This plate closes the lower end of a welded pressure tank for glue.

The tank's wall is a mild steel tube with a 138 mm bore and 4 mm wall. Heights count from its lower edge, on which the tank stands.

- Underside of the plate at 6 mm, to leave room for welding from below.
- A loose liner, 118 mm across and 294 mm tall, stands on the plate. The lid's lowest face is at 310 mm, and the liner must stay below it.
- Pressure from inside: up to 0.69 MPa, let off and restored at each refilling; 1.04 MPa in the pressure test.
- It must drop into the tube without force and be tight once welded.
- Needed: 300 a year.

Liner and lid leave at most 310 − 294 − 6 = 10 mm for the thickness. I take 8 mm, so the liner ends 2 mm under the lid.

Treated as a disc merely resting on its edge, which is the harsh case, the plate sees 1.24 × 0.69 × 68.8²/8² = 63 MPa, or 95 MPa in the test. S235 yields at 235 MPa, a reserve of 3.7 in service for a part that is loaded again at each refilling. Mild steel also welds readily to the tube.

The outline is a plain circle of 137.6 mm, laser-cut. That leaves 0.2 mm all round: loose enough to drop in, close enough for the weld to bridge. There is no hole or port, so the weld is the only place that could leak.

The model, in build123d:

```python
"""Tank bottom. It is set back in the shell, for a 4 mm fillet weld from outside.

Heights here count from the plate's underside, 6 mm above the shell's lower edge.
"""

from build123d import *

TANK_D = 146
TANK_WALL = 4
BOTTOM_T = 8
UP = (Align.CENTER, Align.CENTER, Align.MIN)

with BuildPart() as p:
    Cylinder(TANK_D / 2 - TANK_WALL - 0.2, BOTTOM_T, align=UP)

result = p.part
```
